- One arm of a scissor-like cutter for tea shoots; it swings 25 degrees and shuts in 0.15 s.
- Datum: the pivot axis, where it leaves the front face of a base plate. The pivot is a 4 mm pin, square to the plate.
- A return spring and a drive link begin 12 mm in front of the plate.
- The link turns on a shoulder screw with M3 thread, 30 mm below the pivot.
- The spring hooks in 6.5 mm below the pivot, with 0.8 mm wire, 1.8 mm long.
- A 2 mm blade is screwed to the outer flank with two M3 screws, 47 mm below the pivot: one 5 mm in front of the plate's face and one 4 mm behind it. The base plate ends 8 mm below the pivot.
- The blade's edge is 75 mm below the pivot, and 12 to 34 mm behind the plate's front face. A stalled cut loads it with 120 N sideways.
- Sap, rain, washing; no oil.
- 40 a year.

A jaw that shuts in 0.15 s should be light, so it is milled from 6061-T6 bar and anodised.

It fills the room in front of the plate: 11.7 mm, with 0.3 mm of play. That depth gives the pivot a long bearing, which matters because the blade cuts behind the plate and twists the jaw. The bore is reamed to 5.5 mm for a plastic bush, which runs without oil.

Below the plate the jaw steps back into a foot, so that both blade screws find metal, 9 mm apart.

The jaw is 8 mm thick in the direction of the cut. Three 5.2 mm cross holes lighten it. The lowest, 38 mm below the pivot, is the weakest section: 120 N × 37 mm on 69 mm³ gives 64 MPa of bending. The twist adds to that, but the alloy yields only at about 240 MPa.

The link's thread sits between two of these holes. A 1 mm hole in the front face takes the spring's end.

The part in CadQuery (millimetres):

```python
"""Jaw. The origin is on the pivot axis, 3 mm behind the base plate's front face; x points backward through the plate, z up."""

import cadquery as cq

HEAD_SHEET = 3
JAW_W = 8
JAW_T = 11.7
JAW_L = 52
JAW_FOOT = (5, 42)
JAW_PIN = 30
JAW_FACE = -HEAD_SHEET - 0.3 - JAW_T
JAW_HOLES = (-11, -21, -38)
BLADE_SCREWS = [(-8, -47), (1, -47)]
PIN_THREAD = 3
BUSH_D = 5.5
JAW_SPRING_LEG = 6.5
JAW_SPRING_END = 1.8
JAW_SPRING_HOLE = 1


def drill(d, height, depth):
    """A cylinder that starts at the jaw's face and runs along x."""
    return cq.Workplane("YZ", origin=(JAW_FACE, 0, height)).circle(d / 2).extrude(depth)


back, (toe, instep) = JAW_FACE + JAW_T, JAW_FOOT
jaw = (
    cq.Workplane("XZ")
    .polyline([(JAW_FACE, 5), (JAW_FACE, -JAW_L), (toe, -JAW_L), (toe, -instep), (back, -instep), (back, 5)])
    .close()
    .extrude(JAW_W / 2, both=True)
    .edges("|Y")
    .fillet(2.2)
)
cross_holes = (
    cq.Workplane("XZ")
    .pushPoints([(JAW_FACE + JAW_T / 2, h) for h in JAW_HOLES])
    .circle(5.2 / 2)
    .extrude(JAW_W, both=True)
)
screw_holes = cq.Workplane("XZ").pushPoints(BLADE_SCREWS).circle(3 / 2).extrude(JAW_W, both=True)

result = (
    jaw.cut(cross_holes)
    .cut(screw_holes)
    .cut(drill(BUSH_D, 0, JAW_T))
    .cut(drill(PIN_THREAD, -JAW_PIN, JAW_T))
    .cut(drill(JAW_SPRING_HOLE, -JAW_SPRING_LEG, JAW_SPRING_END + 1))
)
```
